Requirements for a small holder used on the back of a waffle maker's hot plate:

- It holds down a thermal fuse in a soft silicone sleeve, 6.5 mm across, on a narrow saddle. The safety cut-off depends on steady contact.
- In a second place it holds a soft sleeve of mains leads, 6 mm across.
- Both places have a boss 8 mm across with an M4 thread. From the boss's top and axis, the fuse or sleeve lies 8 mm to the side and runs square to that direction.
- The saddle's face is 6 mm below the boss's top for the fuse and 5 mm for the leads. It ends 11 mm from the boss's axis.
- Neither fuse nor leads may creep out sideways, and no edge may cut the sleeves.
- It works at around 200 °C for the product's life.

Two per product, 200,000 a year.

A plastic clip would relax at 200 °C, so I use spring-hard stainless 301, 0.5 mm thick, stamped in a progressive die and tumbled to take off the burrs that could cut a sleeve.

It is a strip 10 mm wide with a 4.5 mm hole for the M4 screw. The strip runs flat to the fuse's centre line, 8 mm away, then curls down through 75° on an inner radius of 3.25 mm, which is the fuse's own. A straight lip of 2.5 mm follows and keeps the fuse from rolling out. The lip stops 4.8 mm below the boss's top, just outside the saddle's end and above the face of either saddle.

The flat part lies level with the boss's top. That leaves 6 mm for a 6.5 mm fuse and 5 mm for the 6 mm sleeve, so each soft sleeve is squeezed by 0.5 or 1 mm and stays pressed on its saddle. One shape therefore serves both places. A 5.5 mm heel behind the hole completes the seat under the screw's head.

CAD program (CadQuery, mm):

```python
"""Fuse clip. A leaf that hooks over the fuse, or the sleeved leads, and presses it on its saddle."""

from math import cos, radians, sin
import cadquery as cq

FUSE_D = 6.5
FUSE_OFF = 8
CLIP_W, CLIP_T, CLIP_R, CLIP_ANGLE, CLIP_HEEL, CLIP_LIP, CLIP_HOLE = 10, 0.5, FUSE_D / 2, 75, 5.5, 2.5, 4.5


def hook(r, angle, lip=0.0):
    """A point (y, z) of the hook: at radius r and angle from the top, then lip further along the tangent."""
    a = radians(angle)
    return -FUSE_OFF - r * sin(a) - lip * cos(a), -CLIP_R + r * cos(a) - lip * sin(a)


inner, outer = CLIP_R, CLIP_R + CLIP_T

clip = (
    cq.Workplane("YZ")
    .moveTo(CLIP_HEEL, 0)
    .lineTo(-FUSE_OFF, 0)
    .threePointArc(hook(inner, CLIP_ANGLE / 2), hook(inner, CLIP_ANGLE))
    .lineTo(*hook(inner, CLIP_ANGLE, CLIP_LIP))
    .lineTo(*hook(outer, CLIP_ANGLE, CLIP_LIP))
    .lineTo(*hook(outer, CLIP_ANGLE))
    .threePointArc(hook(outer, CLIP_ANGLE / 2), (-FUSE_OFF, CLIP_T))
    .lineTo(CLIP_HEEL, CLIP_T)
    .close()
    .extrude(CLIP_W / 2, both=True)
    .cut(cq.Workplane("XY").circle(CLIP_HOLE / 2).extrude(CLIP_T))
)

result = clip
```
